Two uprights at the back of a delivery robot join its lower and top decks, 662 mm apart, and hold what lies between; 6,000 a year. Heights count from the lower deck's top. Both decks are fixed by M5 screws in line with the post. A middle deck has a tab on the post's inner side face, with an M5 thread 316 mm up, and that joint sets the deck's height. Two cabin liners are screwed to the front face at 64, 249, 398 and 583 mm, and two M5 pillars for the rear shell stand on the back face at 276 and 539 mm. Moulded liners vary a little, so their fixings need adjustment in height. Each post carries at most about 250 N. Technicians should be able to change a single post with hand tools.

Six fixings on two faces, all wanting some adjustment, point to slotted profile. I saw 20 × 20 mm stock in 6063-T6 to 662 mm and anodise it. M5 nuts slide in its 6 mm slots to wherever the liners and pillars need them, so those six points take no drilling at all. The 250 N is a light load for this section and decides nothing. The core, 4.2 mm in diameter, is the right size for tapping M5, so both ends are threaded 16 mm deep without drilling first. Only the middle deck's height must be fixed, so there a screw goes right through the post, in a close 5.1 mm cross hole 316 mm up. Everything is screwed, so a damaged post can be changed by itself.

CAD program (build123d, mm):

```python
"""Rear post."""

import math
from build123d import *

SHEET = 3
DECK_TOPS = (229, 563, 894)
POST = 20


def outline(corners):
    """A face from corners (x, y) or (x, y, radius)."""
    points, runs = [Vector(*c[:2]) for c in corners], []
    for k, (corner, p) in enumerate(zip(corners, points)):
        a, b = (points[k - 1] - p).normalized(), (points[(k + 1) % len(points)] - p).normalized()
        radius, half = corner[2] if len(corner) > 2 else 0, math.radians(a.get_angle(b)) / 2
        leg = radius / math.tan(half)
        runs.append((p + a * leg, p + (a + b).normalized() * (radius / math.sin(half) - radius), p + b * leg) if radius else (p,))
    edges = []
    for run, following in zip(runs, runs[1:] + runs[:1]):
        if len(run) > 1:
            edges.append(Edge.make_three_point_arc(*run))
        if (following[0] - run[-1]).length > 1e-6:
            edges.append(Edge.make_line(run[-1], following[0]))
    face = Face(Wire(edges))
    return face if face.normal_at().Z > 0 else -face


def holes(diameter, points, plane=Plane.XY, depth=SHEET):
    """Round holes from a plane, along its normal."""
    add([Solid.make_cylinder(diameter / 2, depth, Plane(plane.from_local_coords((*p[:2], 0)), z_dir=plane.z_dir)) for p in points], mode=Mode.SUBTRACT)


FITTED_M5 = 5.1
POST_L = DECK_TOPS[2] - SHEET - DECK_TOPS[0]
POST_CORE = 4.2
POST_THREAD = 16
POST_SIDE = [(9, -10), (10, -9), (10, -3.1), (8.2, -3.1), (8.2, -5.5), (6.6, -5.5), (3.9, -2.8), (3.9, 2.8), (6.6, 5.5), (8.2, 5.5), (8.2, 3.1), (10, 3.1)]  # 20 series, slot 6
POST_SECTION = [(x * c - y * s, x * s + y * c) for c, s in ((1, 0), (0, 1), (-1, 0), (0, -1)) for x, y in POST_SIDE]
TAB_DROP = 15
TAB_Z = DECK_TOPS[1] - SHEET - TAB_DROP
TAB_HOLE = TAB_Z - DECK_TOPS[0]
cross_holes = [TAB_HOLE]
face = Plane.YZ

with BuildPart() as profile:
    extrude(outline(POST_SECTION), POST_L)
    holes(POST_CORE, [(0, 0)], depth=POST_L)
    for z in (0, POST_L - POST_THREAD):
        holes(5, [(0, 0)], Plane.XY.offset(z), POST_THREAD)
    holes(FITTED_M5, [(0, z) for z in cross_holes], face.offset(-POST / 2), POST)

result = profile.part
```
